Beside the sunken screen of a driverless vehicle's console, this part closes the left top of the body and carries the emergency stop button, where a person in front can hit it. Datum: top of its rear edge, x forward.
- Rear edge: meets an upright wall at x 0.
- Front: the body's front sheet, inner face at x 155.5, where the top surface must have fallen by 41 mm.
- Right side: a cheek plate. Left side: the body's side sheet, 197 mm further out. Front and side sheets meet in an inner radius of 48.5 mm.
- Button: 22 mm thread, 34 mm head, 30 mm nut, 42 mm deep behind.
- Load: a hard slap on the button.
- Seams are ground flush and painted; no sharp edge where people lean. 100 a year.

The top has to drop 41 mm and turn the button toward the person. A level face and a slope of 20 degrees meet 42 mm from the rear edge: (155.5 − 42) x tan 20° = 41 mm. The button sits on the slope and so faces forward and up.

I cut it from 1.5 mm DC01, which rolls easily and welds to the sheets around it without a step. The change of slope is rolled to a 100 mm outer radius instead of creased, so there is no edge to lean on. The front outer corner is cut to a 52 mm radius to follow the body's corner along the slope.

The button's 22.3 mm hole lies 56 mm down the slope and 58 mm from the side sheet, which leaves room for its head above and its nut below. With welded edges all round, the thin sheet takes the slap without a stiffener.

The model, in CadQuery:

```python
"""Left console top. The origin is level with the top of the rear edge, 42 ahead of it, and on the body's middle plane, 101.5 to the right of this part."""

import math
import cadquery as cq

WIDTH = 600
HALF = WIDTH / 2
END_X, CORNER_R = 400, 50
SHELL_T = 1.5
INNER_X, INNER_Y = END_X - SHELL_T, HALF - SHELL_T
STEP_X = 243
BROW_X = 285
BROW_R = 100
BROW_ANGLE = 20
NOTCH_Y = 100
BUTTON_S, BUTTON_Y, BUTTON_HOLE = 56, 240, 22.3

t = SHELL_T
sin, cos = math.sin(math.radians(BROW_ANGLE)), math.cos(math.radians(BROW_ANGLE))
slant = (INNER_X - BROW_X) / cos
rear = STEP_X - BROW_X
bend = -BROW_R * math.tan(math.radians(BROW_ANGLE / 2))  # where the bend begins


def on_bend(radius):
    """The front end of the bend at the given radius."""
    return (bend + radius * sin, -BROW_R + radius * cos)


# The bent sheet, seen from the side
shoulder = (
    cq.Workplane("XZ", origin=(0, NOTCH_Y + t, 0))
    .moveTo(rear, 0)
    .lineTo(bend, 0)
    .tangentArcPoint(on_bend(BROW_R), relative=False)
    .lineTo(slant * cos, -slant * sin)
    .lineTo(slant * cos - t * sin, -slant * sin - t * cos)
    .lineTo(*on_bend(BROW_R - t))
    .tangentArcPoint((bend, -t), relative=False)
    .lineTo(rear, -t)
    .close()
    .extrude(-(INNER_Y - NOTCH_Y - t))
)

# The outer front corner
tip = (slant * cos - t / 2 * sin, INNER_Y, -slant * sin - t / 2 * cos)
shoulder = shoulder.edges(cq.selectors.NearestToPointSelector(tip)).fillet(CORNER_R + 2)

# The button hole, square to the slope
slope = cq.Plane(
    origin=(BUTTON_S * cos, BUTTON_Y, -BUTTON_S * sin),
    xDir=(cos, 0, -sin),
    normal=(sin, 0, cos),
)
button = cq.Workplane(slope).circle(BUTTON_HOLE / 2).extrude(-2 * t)

result = shoulder.cut(button)
```
